Three of these connect the AA cells of a toy in series. Each joins two cells that lie side by side, 14.8 apart, with axes 7.2 above the bay's floor.

It slides down a groove along the bay's end wall, 0.4 wide at its narrowest, in a space 28.2 wide and 16.4 from floor to door. The floor is 1.6 thick and has a slot below the middle, 5.8 by 1.07. A door tab, 4.6 wide, may dip 1.6 into the middle of the upper edge. In front of a plus pole, two ribs leave 6.5 between them.

The backs of two facing contacts stand 56.1 apart. Cells vary from 49.2 to 50.5 long, and each must be pressed with at least 1 N. Current is 0.5 A, 1.2 A at starts. It must stay put when cells are pulled out. 300,000 a year.

At 300,000 a year a progressive die is right, and one strip has to be conductor, spring and lock at once. I choose 0.3 mm spring steel, nickel-plated for the contact faces. It fits the 0.4 mm groove.

The plate is 28 by 16.3 mm. Two tongues, 5 mm wide and 7.3 mm long beyond the bend, are lanced from it 14.8 mm apart. They are bent out by 28°, and a cell presses them back to about 21°. They pass between the guard ribs. I estimate 1.4 N on the shortest cell and 4.3 N on the longest, to be tested. At 4.3 N the root sees 6 × 4.3 × 7.3/(5 × 0.3²) = 419 MPa, well within spring steel.

A leg, 5.6 mm wide, goes through the floor's slot. A barb lanced from it springs out below the floor, so the contact clicks in and can't be drawn out with a cell. A notch in the upper edge, 5.4 by 1.8 mm, clears the door's tab.

The part in FreeCAD (millimetres):

```python
"""Bridge contact, lying flat: X runs down from its upper edge, with the bay's floor at X = 16.3, Y across from its middle, and Z from its back toward the cells.

The cell tongues are drawn as a cell presses them, at 21 degrees. They are made with the 7 degrees of "free" added, at 28."""

import math
import FreeCAD as App
import Part
from FreeCAD import Vector

WALL = 1.6
CELL_PITCH = 14.8
DOOR_TAB_HALF = 2.3
STRIP = 0.3
CONTACT_HEIGHT = 16.3
TONGUE_RADIUS = 1.2
LEG_HALF = 2.8
LEG_LENGTH = 10.3
CELL_TONGUE = dict(root=3.4, way=1, width=5, gap=1, angle=21, length=7.3, free=7)
BARB = dict(root=CONTACT_HEIGHT + 8.3, way=-1, width=2, gap=0.6, angle=12, length=6.3, free=0)


def sin(angle):
    return math.sin(math.radians(angle))


def cos(angle):
    return math.cos(math.radians(angle))


def polar(radius, angle, centre):
    return centre + Vector(radius * cos(angle), 0, radius * sin(angle))


def rect(x0, x1, y0, y1):
    return [(x0, y0), (x1, y0), (x1, y1), (x0, y1)]


def slab(points, z0, z1):
    """An outline, extruded from z0 to z1."""
    corners = [Vector(x, y, z0) for x, y in points]
    wire = Part.makePolygon(corners + corners[:1])
    return Part.Face(wire).extrude(Vector(0, 0, z1 - z0))


def bend_length(tongue):
    return math.radians(tongue["angle"]) * (TONGUE_RADIUS + 0.4 * STRIP)


def tongue_slot(tongue, y):
    """The U that frees a lanced tongue, with the room that the tongue leaves as it bends up."""
    root, tip, half, gap = -0.6, bend_length(tongue) + tongue["length"], tongue["width"] / 2, tongue["gap"]
    outline = [(root, -half - gap), (tip + gap, -half - gap), (tip + gap, half + gap), (root, half + gap), (root, half), (0, half), (0, -half), (root, -half)]
    return [(tongue["root"] + tongue["way"] * u, y + tongue["way"] * v) for u, v in outline]


def bent_tongue(tongue):
    """From its root at the origin, along X."""
    centre, angle, width = Vector(0, -tongue["width"] / 2, STRIP + TONGUE_RADIUS), tongue["angle"], tongue["width"]
    ends = []
    for r in (TONGUE_RADIUS, TONGUE_RADIUS + STRIP):
        bend_end = polar(r, angle - 90, centre)
        ends.append((polar(r, -90, centre), polar(r, angle / 2 - 90, centre), bend_end, polar(tongue["length"], angle, bend_end)))
    inner, outer = ends
    wire = Part.Wire([
        Part.Arc(inner[0], inner[1], inner[2]).toShape(),
        Part.LineSegment(inner[2], inner[3]).toShape(),
        Part.LineSegment(inner[3], outer[3]).toShape(),
        Part.LineSegment(outer[3], outer[2]).toShape(),
        Part.Arc(outer[2], outer[1], outer[0]).toShape(),
        Part.LineSegment(outer[0], inner[0]).toShape(),
    ])
    return Part.Face(wire).extrude(Vector(0, width, 0))


def contact(outline, tongues):
    """A plate with tongues that spring against the cells, and a barb on its leg."""
    part = slab(outline, 0, STRIP)
    for tongue, y in tongues:
        at = App.Placement(Vector(tongue["root"], y, 0), App.Rotation(Vector(0, 0, 1), 90 - 90 * tongue["way"]))
        part = part.cut(slab(tongue_slot(tongue, y), -1, 1))
        part = part.fuse(bent_tongue(tongue).transformed(at.toMatrix())).removeSplitter()
    return part


def contact_outline(half, leg):
    return [(x, way * y) for way in (-1, 1) for x, y in [(0, half), (CONTACT_HEIGHT, half), (CONTACT_HEIGHT, LEG_HALF), (CONTACT_HEIGHT + leg, LEG_HALF)][::-way]]


BRIDGE, BRIDGE_TONGUES = contact_outline(CELL_PITCH - 0.8, LEG_LENGTH), [(CELL_TONGUE, -CELL_PITCH / 2), (CELL_TONGUE, CELL_PITCH / 2), (BARB, 0)]
TAB_NOTCH = rect(-1, WALL + 0.2, -DOOR_TAB_HALF - 0.4, DOOR_TAB_HALF + 0.4)

result = contact(BRIDGE, BRIDGE_TONGUES).cut(slab(TAB_NOTCH, -1, 1))
Part.show(result)
```
